- A threaded bar that lifts the steel frame of a cable clamp when its M6 set screw is turned.
- The screw stands on the clamp's centre line and gives up to 4.5 kN at 3.5 Nm.
- The frame has two parallel legs, 9.4 apart inside, 1.8 thick and 20 wide. This part bears in a window in each leg; the windows will be cut to suit it.
- Frame and bar slide together in a plastic chamber 13.9 wide across the legs.
- The bar is pushed in sideways at assembly and must not work its way out later.
- Retightened in service; dry cabinet.
- Quantity: 60,000 a year.

The load sets the section. Thread engagement of one diameter asks for 6 mm thickness: 4500 / (π × 6 × 6 × 0.75) = 53 MPa in shear. A width of 10 mm leaves 2 mm on each side of the thread. There the bar bends between the legs with 2250 × 3.9 / 24 mm³ = about 370 MPa, so it is C45, hardened and tempered, and zinc plated.

The shape is kept to what a saw and a drill can make: a length of round-cornered flat bar with one tapped hole. The 1 mm corner radii also let the windows have rounded corners, which spares the frame's legs.

At 13 mm long, the bar ends flush with the legs' outer faces. The chamber leaves only 0.45 mm a side, and the screw through the middle holds the bar as well, so it cannot leave its windows.

The part in FreeCAD (millimetres):

```python
"""Clamp nut. A bar through both windows of the frame, tapped M6 over one diameter"""

import FreeCAD as App
import Part
from FreeCAD import Vector

CAGE_T = 1.8
CAGE_IN = 9.4
NUT_W = 10
NUT_T = 6
NUT_R = 1
SCREW_D = 6

length = CAGE_IN + 2 * CAGE_T

nut = Part.makeBox(length, NUT_W, NUT_T, Vector(-length / 2, -NUT_W / 2, 0))
long_edges = [e for e in nut.Edges if e.BoundBox.XLength > length / 2]
nut = nut.makeFillet(NUT_R, long_edges)
nut = nut.cut(Part.makeCylinder(SCREW_D / 2, NUT_T + 2, Vector(0, 0, -1)))

result = nut
Part.show(result)
```
